Rotor shaft for a hollow steering motor, 0.32 N m, about 0.6 at peak, up to 3,000 rpm. Heights are from the underside of its bearings.

- A cable tube, 16 outside, runs up the middle and turns separately.
- -6.5 to 0: the gear's wave generator, bore 20 with a flat 9.5 from the axis; it must not slip down. A recess 29 wide under it is free.
- 0 to 8: two bearings, 20 x 27 x 4.
- 12 to 24: magnet rotor, bore 30, outside 38, put on from below.
- 29 to 31: encoder magnet ring, 34 x 40. A second ring, 28 outside, sits on the tube at the same height, on a hub that begins at 27.

A read head lies at 31.6 and screw heads at -10. The rotor's field must not disturb the encoder rings. Four per robot, 600 a year.

Everything here sits on one axis, so I turn the shaft from C45 in steps, 40.3 mm long. Plain steel is wanted: a flange 42 mm across and 2 mm thick, just under the encoder ring, is wider than the rotor and screens the rings from its magnets.

The bore is 17 mm, which leaves 0.5 mm round the cable tube. It opens to 30 mm from height 26, so that the second ring and its hub turn freely inside.

A shoulder of 22 mm stops the bearings at 8, and one of 34 mm stops the rotor at 24. The bearing seat is 20.01 mm, a light press; the seats for rotor, ring and wave generator are 0.04 to 0.05 mm under size, for bonding.

Below the bearings, a milled flat carries the wave generator round, and a groove of 19 mm takes a standard circlip under it. Only 1 mm of wall remains at both. The torque passes the flat alone, where 0.6 N m shears the wall with little over 1 MPa.

The part in FreeCAD (millimetres):

```python
"""Steering shaft. The underside of its bearings, the brief's height 0, lies at z = 181."""

import FreeCAD as App
import Part
from FreeCAD import Vector

ROTOR_BEARING_Z = 181
STEER_STATOR_Z = 192
STEER_STATOR_TOP = 205
SCREEN_D, SCREEN_Z, ENCODER_Z, ENCODER_TOP, MOTOR_RING, OUTPUT_RING = 42, 208, 210, 212, (34, 40), (22, 28)
SNAP_RING_Z = ROTOR_BEARING_Z + 8
WAVE_BORE, WAVE_FLAT = 20, 9.5
CIRCLIP_SEAT = 174.5
CIRCLIP_GROOVE_D = 19
CIRCLIP_GROOVE_W = 1.3
CIRCLIP_ROOM = 29
SHAFT_UNDER = 171.7
TUBE_D = 16
STEERING_SHAFT = ([(WAVE_BORE - 0.04, SHAFT_UNDER), (20.01, ROTOR_BEARING_Z), (22, SNAP_RING_Z), (29.95, STEER_STATOR_Z + 1), (34, STEER_STATOR_TOP), (SCREEN_D, SCREEN_Z),
                   (MOTOR_RING[0] - 0.05, ENCODER_Z)], [(TUBE_D + 1, SHAFT_UNDER), (OUTPUT_RING[1] + 2, SCREEN_Z - 1)], ENCODER_TOP)


def oblong(u0, u1, v0, v1):
    return [(u0, v0), (u1, v0), (u1, v1), (u0, v1)]


def stepped(steps, end, outward, edge):
    """One side of a turned section as (radius, z), with a lead-in chamfer on every outer corner."""
    zs = [z for _, z in steps] + [end]
    points = []
    for k, (d, _) in enumerate(steps):
        for z, other, way in ((zs[k], k - 1, 1), (zs[k + 1], k + 1, -1)):
            at_end = not 0 <= other < len(steps)
            rise = 9 if at_end else outward * (d - steps[other][0]) / 2
            size = min(edge, rise * 0.4, (zs[k + 1] - zs[k]) * 0.3) if rise > 0.3 else 0
            corner = [(d / 2 - outward * size, z), (d / 2, z + way * size)] if size else [(d / 2, z)]
            points += corner[::way]
    return points


def turned(shape, edge=0.5):
    outside, bore, end = shape
    return spun(stepped(outside, end, 1, edge) + stepped(bore, end, -1, edge)[::-1])


def spun(corners):
    points = [Vector(r, 0, z) for r, z in corners]
    face = Part.Face(Part.makePolygon(points + points[:1]))
    return face.revolve(Vector(0, 0, 0), Vector(0, 0, 1), 360)


def ring(bore, outside, low, high):
    return spun(oblong(bore / 2, outside / 2, low, high))


shaft = turned(STEERING_SHAFT)
shaft = shaft.cut(ring(CIRCLIP_GROOVE_D, CIRCLIP_ROOM, CIRCLIP_SEAT - CIRCLIP_GROOVE_W, CIRCLIP_SEAT))
shaft = shaft.cut(Part.makeBox(WAVE_BORE - WAVE_FLAT, 2 * WAVE_FLAT, ROTOR_BEARING_Z - SHAFT_UNDER,
                               Vector(WAVE_FLAT, -WAVE_FLAT, SHAFT_UNDER)))

result = shaft.removeSplitter()
Part.show(result)
```
